This piece joins a drum pad to an upright L-rod of 9.5, 10.5 or 12 mm; the rod's axis is the datum, and outward is away from the pad. It wraps a plastic block 51.8 mm wide and 33.3 mm high that ends 15.2 mm outward, and is held by countersunk 3.5 mm screws above and below, 37 mm inward and 12.5 mm to each side. An M6 stud leaves through it at mid-height and, tightened by hand, pulls the rod outward against it with up to 2.1 kN through a 12 mm washer; strokes on the pad add 15.5 N·m of tilt. 40,000 a year, touched by hands.

The grip should close through metal, because plastic creeps under a lasting load. A folded U does this: the washer presses on its front while the rod pushes its two legs outward.

The front works as a strip between the legs. At 2.1 kN, 45 mm of net width and 2 mm thickness see about 520 MPa if simply supported. So it is C45, stamped and folded in a progressive die, then hardened, tempered and powder coated. The bends have a 3 mm inside radius, 1.5 times the thickness.

Each leg has a 12.6 mm hole that runs out into a vee of about 110°. All three rods seat on two lines per hole, where a round hole would give a thin rod one line and let it rock. The legs are 35.6 mm apart between mid-planes, so 15.5 N·m makes 435 N at each hole. The legs carry this in their own plane to the screws.

The model, in CadQuery:

```python
"""Clamp cover. The origin is on the pad's axis, level with the cover's underside; the rod's axis stands at x = 141, and outward is +x."""

from math import acos, cos, sin
import cadquery as cq

CLAMP_X, CLAMP_W, CLAMP_H = 158.5, 52, 37.6
AXIS_Z = CLAMP_H / 2
COVER_T, COVER_BEND_R = 2, 3  # hardening steel bends no tighter
L_ROD_X, L_ROD_HOLE_D, VEE_TIP, VEE_ROUND = 141, 12.6, 7.7, 1
VEE_ANGLE = acos(L_ROD_HOLE_D / 2 / VEE_TIP)  # where the vee leaves the round of the hole
COVER_END_X, COVER_SCREW_X, COVER_SCREW_Y = 94, 104, 12.5
COVER_HOLE_D = 5.3
COUNTERSINK_D = 8.2
FRONT_X = CLAMP_X - COVER_T
STUD_HOLE_D = 7
COVER_SCREWS = [(COVER_SCREW_X, side * COVER_SCREW_Y) for side in (-1, 1)]

t, r = COVER_T, COVER_BEND_R
x, y = L_ROD_HOLE_D / 2 * cos(VEE_ANGLE), L_ROD_HOLE_D / 2 * sin(VEE_ANGLE)

# The bent strip: a rounded block less its rounded inside
inside = (
    cq.Workplane("XY", origin=(COVER_END_X, 0, t))
    .box(FRONT_X - COVER_END_X, CLAMP_W, CLAMP_H - 2 * t, centered=(False, True, False))
    .edges("|Y and >X").fillet(r)
)
cover = (
    cq.Workplane("XY", origin=(COVER_END_X, 0, 0))
    .box(CLAMP_X - COVER_END_X, CLAMP_W, CLAMP_H, centered=(False, True, False))
    .edges("|Y and >X").fillet(r + t)
    .cut(inside)
    .edges("|Z and <X").fillet(t)
)

# Rod hole with a vee, rounded at its tip
round_x = VEE_TIP - VEE_ROUND / cos(VEE_ANGLE)  # centre of the tip's round
tip_x, tip_y = round_x + VEE_ROUND * cos(VEE_ANGLE), VEE_ROUND * sin(VEE_ANGLE)
rod_hole = (
    cq.Workplane("XY", origin=(L_ROD_X, 0, 0))
    .moveTo(x, y)
    .threePointArc((-L_ROD_HOLE_D / 2, 0), (x, -y))
    .lineTo(tip_x, -tip_y)
    .threePointArc((round_x + VEE_ROUND, 0), (tip_x, tip_y))
    .close()
    .extrude(CLAMP_H)
)
cover = cover.cut(rod_hole)

# Stud hole in the front
cover = cover.faces(">X").workplane(origin=(0, 0, AXIS_Z)).hole(STUD_HOLE_D, t)

# Countersunk screw holes, top and bottom
for side in (">Z", "<Z"):
    cover = (
        cover.faces(side).workplane(origin=(0, 0, 0))
        .pushPoints(COVER_SCREWS)
        .cskHole(COVER_HOLE_D, COUNTERSINK_D, 90, depth=t)
    )

result = cover
```
